Design the outlet valve of a heart simulator: three soft cusps that the flow opens and back pressure shuts, 30 to 60 times a minute, in water-based mock blood.

It is pulled over a rigid ring that stands on a flat seat; the seat is z = 0 and flow goes toward +z. The ring is 26 mm outside and 22 mm in the bore. Three posts, 2 x 2 mm and 120° apart, rise from it to z = 16.3. Between them its edge falls away at 45°, to about 1 mm above the seat midway.

Round the ring the housing has a recess 51 mm across. When its halves close, a gap of 2.0 mm is left above the seat, between diameters 44 and 50.8; the valve has to seal there too. Shut, it holds 0.25 bar. Open, it should not choke a 16 mm pipe. The housing is then glued shut, and users replace the two together. Five a year.

One silicone moulding does both jobs, valve and housing seal, so only one soft piece has to be fitted before the housing is closed. It is cast between a cavity and a former whose three thin blades leave the slits.

The cusps are 0.64 mm thick on their slopes and 0.84 mm at their lips, and follow the ring's 45° scallops, so the ring carries their edges. At the top they meet in three upright slits, 0.3 mm wide as moulded and 3 mm deep; back pressure lays those lips together. Taken as a tube of 10.3 mm radius, the wall sees 0.025 x 10.3 / 0.64 = 0.40 MPa at its thinnest, low for silicone. Whether the lips stay tight at 0.25 bar needs a test.

So does the opening. A 16 mm pipe has 201 mm2, but lips drawn straight from post to post leave only 1.3 x 10.3² = 138 mm2. Each cusp's lip is 2 x 10.3 = 20.6 mm long, against 17.8 mm straight across, so it has the length to bulge on toward the ring; the test has to show whether the flow bulges it far enough.

Closed pockets with 0.7 mm walls slip over the posts and hang up the commissures. Each slit stops at a radius of 10.3 mm, 0.7 mm short of its post, so it doesn't run into the pocket.

The flange is 2.5 mm thick, squeezed to 2.0 in the gap, and 51.1 mm across, so that it just grips its recess.

CAD program (build123d, mm):

```python
"""Aortic valve. One piece, pulled over the housing's rigid ring: the cusps lie on its scallops, and their commissures hang in pockets on its posts.
Flow has to spread them to 2 cm2, the bore of a 16 mm pipe; back pressure lays their lips together. The flange seals the housing's halves."""

import math
from build123d import *

LEAFLET = 0.7
CUSP_D = 26
CUSP_L = 14
CUSP_LIP = 3
CUSP_GAP = 0.3
CUSP_TURNS = (0, 120, 240)
CROWN_BORE, CROWN_POST_W = 22, 2  # the rigid ring inside the valve: its bore, and the width of its posts
CUSP_FLANGE_D = 51
CUSP_FLANGE_T = 2.5
ABOVE = (Align.CENTER, Align.CENTER, Align.MIN)
X = Vector(1, 0, 0)
Z = Vector(0, 0, 1)


def sin(degrees):
    return math.sin(math.radians(degrees))


def cos(degrees):
    return math.cos(math.radians(degrees))


def polar(r, degrees, z=0):
    return Vector(r * cos(degrees), r * sin(degrees), z)


def ring(outside, bore, plane=Plane.XY):
    with BuildSketch(plane) as section:
        Circle(outside / 2)
        Circle(bore / 2, mode=Mode.SUBTRACT)
    return section.sketch


def third(inset, z=0):
    """A third of the plane at z, about +x, with both its edges set in."""
    tip = inset / sin(60)
    with BuildSketch(Plane.XY.offset(z)) as sector:
        Polygon((tip, 0), *[polar(2 * CUSP_D, turn) + X * tip for turn in (-60, 60)], align=None)
    return sector.sketch


def cusp_form(wall):
    """A tube that is pinched to three upright slits, each of which ends short of a post in its rim; widened by wall."""
    lip = third(CUSP_GAP / 2 + 1.2 * wall, CUSP_L)
    with BuildPart() as form:
        Cylinder(CUSP_D / 2 + wall, CUSP_L + CUSP_LIP, align=ABOVE)
        for turn in CUSP_TURNS:
            valley, slope = lip.rotate(Axis.Z, turn), polar(CUSP_D / 2 + 1, turn, -CUSP_L)
            extrude(valley, CUSP_LIP, dir=Z, mode=Mode.SUBTRACT)
            extrude(valley, slope.length, dir=slope, mode=Mode.SUBTRACT)
        extrude(ring(2 * CUSP_D, CROWN_BORE - 2 * LEAFLET, Plane.XY.offset(CUSP_L)), CUSP_LIP, mode=Mode.SUBTRACT)
        with BuildSketch():
            with PolarLocations(CUSP_D / 2, len(CUSP_TURNS), 60):
                Rectangle(CUSP_D / 2, CROWN_POST_W + 2 * wall)
            add(ring(CUSP_D + 2 * wall, CROWN_BORE - 2 * wall), mode=Mode.INTERSECT)
        extrude(amount=CUSP_L + CUSP_LIP - LEAFLET + wall)
    return form.part


with BuildPart() as valve:
    Cylinder(CUSP_FLANGE_D / 2 + 0.05, CUSP_FLANGE_T, align=ABOVE)
    add(cusp_form(LEAFLET))
    add(cusp_form(0), mode=Mode.SUBTRACT)

result = valve.part
```
